A toy boy's right hand is a hollow mitten that must glow all over from one 3 mm LED in the wrist, and this is the half behind the seam y = 0. With x outward from the end of the arm and z up, in mm, the arm's end wall fills x −1.4 to 0 round an opening 7.8 high and 6.4 deep; the LED lies on the x axis with its 3.8 mm flange from x −1 to 0 and its leads running back into the arm. The front half has a 4 mm spigot, 1.4 long, at x 10.9, z 1.9, where a 2 × 8 mm tapping screw with a 3.8 mm pan head, driven from behind, joins the halves. A child can pull this half outward along the arm with 70 N, and the toy is dropped from 0.85 m; the yearly need is 200,000.

Light and drops together point to polycarbonate: it can be moulded clear in a red tint, and it stays tough where clear polystyrene would crack. The half is injection moulded with a 1.2 mm wall and draws along y, thumb included.

The pull is taken by shape. A neck of 7.6 × 6.2 mm passes the arm's opening, and a 9.6 × 7.4 mm flange behind the wall overlaps it by 0.9 mm above and below and 0.5 mm at the back. If this half takes all 70 N, its share of the neck, about 14.6 mm² beside the LED's seat, sees 4.8 MPa.

The LED lies in a 3.2 mm channel with a 4 mm groove for its flange, so closing the hand fixes it without glue.

At the joint, a 4.25 mm socket takes the front half's spigot. The screw's head sits in a well, 3.7 mm behind the seam.

CAD program (CadQuery, mm):

```python
"""Right hand rear."""

import math
import cadquery as cq

PALM = [(0.1, 6, 5, 5, 2.1, 0.6), (3, 6.2, 5.2, 5.2, 2.1, 0.6), (8, 8, 6, 6, 2.2, 0.9), (15.5, 9.2, 6.3, 6.3, 2.2, 1.5),
        (20.2, 5.8, 4.2, 4.2, 2.1, 1.8), (20.7, 2, 1.7, 1.7, 2, 1.6)]
THUMB = [(0, 4.4, 3.4, 3.4, 2, -0.8), (3.5, 5.8, 4.2, 4.2, 2, -1.2), (9, 4.5, 4, 4, 2), (12.4, 3, 2.8, 2.8, 2), (12.6, 1.6, 1.6, 1.6, 2)]
WAIST_AT, WAIST_LONG = 3, 11
DRAFT = 1.5
BOSS_DRAFT = 0.7
WALL = 1.4
THIN = 1.2
SMALL_CLEAR = 2.2
SMALL_WELL = 4.1
SMALL_BOSS = 4
PLAY = 0.25
HAND_SCREW, HAND_SEAT, HAND_SPIGOT = (10.9, 1.9), 3.7, 1.4
THUMB_AT, THUMB_LEAN = (6.3, 2.4), 16
WRIST_NECK, WRIST_FLANGE, LED_AT = (7.6, 6.2), (9.6, 7.4), -1
ALONG_ARM = cq.Plane((0, 0, 0), (0, 0, 1), (1, 0, 0))


def tan(degrees):
    return math.tan(math.radians(degrees))


def blend(rows, t):
    """The row at t, 0 to 1, on the fair curve that the given rows guide."""
    degree = min(3, len(rows) - 1)
    spans = len(rows) - degree
    knots = [0] * degree + list(range(spans + 1)) + [spans] * degree
    k = min(max(int(t * spans), 0), spans - 1)
    near = [(*row, 0, 0)[:7] for row in rows[k:k + degree + 1]]
    for r in range(1, degree + 1):
        shares = [(t * spans - knots[k + r + j]) / (knots[k + degree + 1 + j] - knots[k + r + j]) for j in range(len(near) - 1)]
        near = [[p + (q - p) * share for p, q in zip(a, b)] for a, b, share in zip(near, near[1:], shares)]
    return near[0]


def inset_row(rows, t, inset):
    """That row, moved into the body square to its skin."""
    row, ahead = blend(rows, t), blend(rows, t + 1e-4)
    slopes = [math.atan2(ahead[i] - row[i], ahead[0] - row[0]) for i in (1, 2, 3)]
    return [row[0] + inset * sum(map(math.sin, slopes)) / 3, *(r - inset * math.cos(s) for r, s in zip(row[1:4], slopes)), *row[4:]]


def level(rows, height, inset=0):
    """The t at which the skin reaches a height."""
    low, high = -0.01 if height > rows[0][0] else -0.2, 1.2
    for _ in range(40):
        middle = (low + high) / 2
        low, high = (middle, high) if inset_row(rows, middle, inset)[0] < height else (low, middle)
    return low


def section(row, side, slant, past):
    """A level outline of the half before (1) or behind (-1) the seam, drafted along y."""
    z, half, back, front, fullness, shift, waist = row

    def point(angle):
        c, s = math.cos(angle), math.sin(angle)
        r = (abs(c) ** fullness + abs(s) ** fullness) ** (-1 / fullness)
        y = (front if s > 0 else back) * r * s
        narrow = waist * (math.exp(-((y - WAIST_AT) / WAIST_LONG) ** 2) - y / front / 2)
        return cq.Vector(shift + r * c * (half * (1 - narrow) - tan(DRAFT) * side * y), y, z - slant * side * y)

    depth = front if side > 0 else back
    reach = past / depth
    step = (math.pi + 2 * reach) / 16
    points = [point(side * (k * step - reach)) for k in range(17)]
    ways = [cq.Vector(-tan(DRAFT), way * side, -way * slant) * (step * depth) for way in (1, -1)]
    curve = cq.Edge.makeSpline(points, tangents=ways, parameters=list(range(17)), scale=False)
    return cq.Wire.assembleEdges([curve, cq.Edge.makeLine(points[-1], points[0])])


def skin(rows, side, at, inset=0, low=None, past=0):
    """The half solid that the rows guide, less a wall of inset, from low up. It reaches past its seam by past."""
    start = 0 if low is None else level(rows, low, inset)
    count = 2 * len(rows) + 1
    marks = [start + (1 - start) * i / (count - 1) for i in range(count)]
    place = cq.Location(at)
    return cq.Solid.makeLoft([section(inset_row(rows, t, inset), side, tan(1) * (2 * t - 1), past).moved(place) for t in marks])


def post(at, start, end, d, draft=BOSS_DRAFT):
    """A boss or core pin along y, at (x, z), d across at start, that grows toward end."""
    long = abs(end - start)
    return cq.Solid.makeCone(d / 2, d / 2 + long * tan(draft), long, cq.Vector(at[0], start, at[1]), cq.Vector(0, end - start, 0))


def wrist_bar(size, start, end):
    """A bar along the arm, centred on the x axis."""
    return (
        cq.Workplane("YZ", origin=(start, 0, 0))
        .rect(size[1], size[0])
        .extrude(end - start)
        .edges("|X")
        .fillet(size[1] / 2 - 0.6)
    )


def led_seat():
    """A 3 mm LED lies in the wrist, held by its flange."""
    body = cq.Workplane("YZ", origin=(-20, 0, 0)).circle(3.2 / 2).extrude(24)
    flange = cq.Workplane("YZ", origin=(LED_AT - 0.1, 0, 0)).circle(4 / 2).extrude(1.2)
    return body, flange


def hand_rear():
    """The rear half of the right mitten, along x from the wrist."""
    lean = math.radians(THUMB_LEAN)
    thumb = cq.Plane(
        (THUMB_AT[0], 0, THUMB_AT[1]),
        (math.cos(lean), 0, -math.sin(lean)),
        (math.sin(lean), 0, math.cos(lean)),
    )
    boss = cq.Workplane(obj=post(HAND_SCREW, 0, -8, SMALL_WELL + 2.1)).intersect(
        cq.Workplane(obj=skin(PALM, 1, ALONG_ARM, THIN / 2, past=1.5))
    )
    shell = (
        wrist_bar(WRIST_NECK, -WALL - 0.5, 0.6)  # neck and flange
        .union(wrist_bar(WRIST_FLANGE, -WALL - 1.4, -WALL - 0.1))
        .cut(cq.Workplane("XY").box(18, 9, 18, centered=(True, False, True)))
        .union(cq.Workplane(obj=skin(PALM, 1, ALONG_ARM)))
        .union(cq.Workplane(obj=skin(THUMB, -1, thumb)))
        .cut(cq.Workplane(obj=skin(PALM, 1, ALONG_ARM, THIN, low=PALM[0][0] + THIN, past=1)))
        .cut(cq.Workplane(obj=skin(THUMB, -1, thumb, THIN, low=1, past=0.5)))
    )
    clearance = cq.Workplane("XZ", origin=(HAND_SCREW[0], 1, HAND_SCREW[1])).circle(SMALL_CLEAR / 2).extrude(8)
    hand = (
        boss.union(shell)
        .cut(cq.Workplane(obj=post(HAND_SCREW, -HAND_SEAT, -12, SMALL_WELL, 3)))
        .cut(cq.Workplane(obj=post(HAND_SCREW, -HAND_SPIGOT, 1, SMALL_BOSS + PLAY)))
        .cut(clearance)
    )
    for tool in led_seat():
        hand = hand.cut(tool)
    return hand


result = hand_rear()
```
